Each end of a fixed, hardened 2.0 mm gear pin in a small servo needs a support that spreads its load into a glass-filled nylon housing, and lets the pin be drawn by hand when gears are changed. At stall the pin pushes sideways with up to 172 N, of which the nylon may take no more than 40 MPa; there is room for 6 mm across and 2 mm along the pin, a gear turns against the inner face, and the pin should run right through. With two in every servo, 400,000 are needed a year.

The nylon's limit sets the outside. At 4.0 mm across and 1.6 mm long, less the lead-ins, the bush presses with 172 / (4.0 x 1.3) = 33 MPa. The bare pin on the same length would give twice that. The lower of the two bushes stands 0.2 mm out of its hole, which keeps the gear off the nylon, and so bears on only 1.1 mm; there the full load would give 172 / (4.0 x 1.1) = 39 MPa, just within the limit.

Brass C360 suits an automatic lathe at 400,000 a year, and makes a good thrust face for the gear. The pin presses on the bore with 172 / (2.0 x 1.45) = 59 MPa, which brass carries.

The bore is reamed to 2.01 mm, so the pin slides out by hand yet hardly tilts. The outside is 0.03 mm over the hole and knurled, with crests that stand a further 0.1 mm out, to hold in the nylon. A 0.15 mm chamfer starts it into the housing, and a lead-in at the other end of the bore guides the pin.

The model, in CadQuery:

```python
"""Pin bush. Knurled outside, to hold in the nylon; the knurl, whose crests stand 0.1 mm out, is left undrawn."""

import cadquery as cq

LEAD_IN = 0.15
BUSH_D, BUSH_H, BUSH_BORE, BUSH_PRESS = 4.0, 1.6, 2.01, 0.03  # the gear pin runs right through both bushes

bush = (
    cq.Workplane("XY")
    .circle((BUSH_D + BUSH_PRESS) / 2)
    .extrude(BUSH_H)
    .faces("<Z")
    .edges()
    .chamfer(LEAD_IN)
    .faces(">Z")
    .workplane()
    .hole(BUSH_BORE)
    .faces(">Z")
    .edges("%CIRCLE")
    .edges(cq.selectors.RadiusNthSelector(0))
    .chamfer(LEAD_IN)
)

result = bush
```
